- Job: the work surface of a wheeled instrument table, 762 x 406 mm within 3 mm, flat for drapes.
- Datum: centre of the work face; x along the length, z up.
- Four corner plates on the legs carry it. Each is 4 mm thick with its underside at z = -32. Their outer edges lie at x = ±379.3 and y = ±201.3 and run 50 mm from each corner; their arms are 8 mm wide at the tips.
- A stiffening channel, 742 mm long, 100 mm wide and 25 mm deep, goes up against the underside from below, centred along x.
- Load: 300 N in the middle, 1.5 times that without permanent set.
- Wiped with alcohol or quaternary ammonium disinfectant, hosed weekly. Nothing may hold liquid.
- 1,000 a year.

The top must be smooth, drain everywhere and reach down to the plates. I fold it from 1.5 mm stainless 304, which leaves 0.2 mm between skirt and plate for welding. At 1,000 a year, laser and press brake beat a die.

The skirts are 32 mm deep, level with the plates' undersides. Each ends in a return that reaches about 9 mm inward, so the 742 mm channel still passes between the two ends. The return falls 10 degrees to its free edge and sheds liquid.

The returns stop 51.9 mm from the corners, just clear of the plates, which also leaves space for the brake's punch. A slot 1.5 mm wide parts each return from the plain end of its skirt; the plate lies behind it when it is welded shut.

The short skirts run the full width. The long ones stop 0.4 mm short of their inner faces, a gap that TIG welding closes before the corner is blended. The skirts' lower corners are rounded to 2 mm.

The model, in FreeCAD:

```python
"""Top."""

import math

import FreeCAD as App
import Part
from FreeCAD import Vector

LENGTH = 762
WIDTH = 406
SKIRT = 32
TOP_T = 1.5
RETURN, FALL = 9, 10  # in place of a flattened hem each skirt ends in an open return that slopes down to drain
SEAM = 0.4  # the top's corners and bend reliefs are drawn as folded, before they are TIG welded shut and blended
CORNER_R = 2  # the lower corners of the top's skirts
PLATE = 50
WELD_GAP = 0.2  # round each plate
PLATE_IN = TOP_T + WELD_GAP
RETURN_BACK = PLATE_IN + PLATE + WELD_GAP  # the top's returns end at the plates, which also clears the brake's punch
LONG_BEND = LENGTH - 4 * TOP_T - 2 * SEAM
TOP_EDGES = ((LONG_BEND, LONG_BEND, LONG_BEND + 2 * TOP_T, LENGTH - 2 * RETURN_BACK), (WIDTH - 4 * TOP_T, WIDTH, WIDTH, WIDTH - 2 * RETURN_BACK))


def folded_edge(t, at_deck, at_bend, at_skirt, at_return):
    """Bend, skirt and return, about the bend's axis. A bend that grows longer as it turns down closes a corner."""
    depth = SKIRT - 2 * t
    sections = []
    for angle in range(0, 91, 15):
        half = (at_deck + (at_bend - at_deck) * angle / 90) / 2
        outward = Vector(0, math.sin(math.radians(angle)), math.cos(math.radians(angle)))
        inner, outer = outward * (0.5 * t), outward * (2.5 * t)
        along_x = Vector(half, 0, 0)
        sections.append(
            Part.makePolygon([inner - along_x, inner + along_x, outer + along_x, outer - along_x, inner - along_x])
        )
    start = Vector(0, 0, -LENGTH / 2)
    tube = Part.makeCylinder(2 * t, LENGTH, start).cut(Part.makeCylinder(t, LENGTH, start))
    tube = tube.rotated(Vector(0, 0, 0), Vector(0, 1, 0), 90)
    bend = Part.makeLoft(sections, True, False).common(tube)

    low = 2 * t - depth
    turn = math.radians(FALL - 90)
    lip = RETURN - 2 * t
    x = -at_return / 2

    def on_return(radius, along):
        """Point on the return, at a radius from the turn's centre and a distance along the slope."""
        return Vector(
            x,
            radius * math.cos(turn) + along * math.sin(turn),
            low + radius * math.sin(turn) - along * math.cos(turn),
        )

    def mid_turn(radius):
        return Vector(x, radius * math.cos(turn / 2), low + radius * math.sin(turn / 2))

    inside, outside = Vector(x, t, low), Vector(x, 2 * t, low)
    upright = Part.makePolygon([inside, Vector(x, t, 0), Vector(x, 2 * t, 0), outside])
    slope = Part.makePolygon([on_return(2 * t, 0), on_return(2 * t, lip), on_return(t, lip), on_return(t, 0)])
    profile = Part.Wire(
        upright.Edges
        + [Part.Arc(outside, mid_turn(2 * t), on_return(2 * t, 0)).toShape()]
        + slope.Edges
        + [Part.Arc(on_return(t, 0), mid_turn(t), inside).toShape()]
    )
    skirt = Part.Face(profile).extrude(Vector(at_return, 0, 0))

    # plain ends, each parted from the return by a relief
    reliefs = []
    for middle in (-(at_return + t) / 2, (at_return + t) / 2):
        left, right = Vector(middle - t / 2, 0, low), Vector(middle + t / 2, 0, low)
        drop = Vector(0, 0, -4 * t)
        arc = Part.Arc(left, Vector(middle, 0, low + t / 2), right).toShape()
        sides = Part.makePolygon([right, right + drop, left + drop, left])
        reliefs.append(Part.Face(Part.Wire([arc] + sides.Edges)).extrude(Vector(0, 3 * t, 0)))

    ends = Part.makeBox(at_skirt, t, depth, Vector(-at_skirt / 2, t, -depth))
    corners = [
        e
        for e in ends.Edges
        if abs(e.CenterOfMass.x) > at_skirt / 2 - 0.01 and e.CenterOfMass.z < -depth + 0.01
    ]
    ends = ends.makeFillet(CORNER_R, corners)
    ends = ends.cut(Part.makeBox(at_return, 2 * SKIRT, 2 * SKIRT, Vector(-at_return / 2, -SKIRT, -SKIRT)))
    for relief in reliefs:
        ends = ends.cut(relief)
    return bend.multiFuse([skirt] + ends.Solids).removeSplitter()


t = TOP_T

long_edge, short_edge = (folded_edge(t, *lengths) for lengths in TOP_EDGES)
deck = Part.makeBox(LENGTH - 4 * t, WIDTH - 4 * t, t, Vector(-LENGTH / 2 + 2 * t, -WIDTH / 2 + 2 * t, -t))
for edge, across, start in ((long_edge, WIDTH, 0), (short_edge, LENGTH, 90)):
    placed = edge.translated(Vector(0, across / 2 - 2 * t, -2 * t))
    for angle in (start, start + 180):
        deck = deck.fuse(placed.rotated(Vector(0, 0, 0), Vector(0, 0, 1), angle))

result = deck.removeSplitter()
Part.show(result)
```
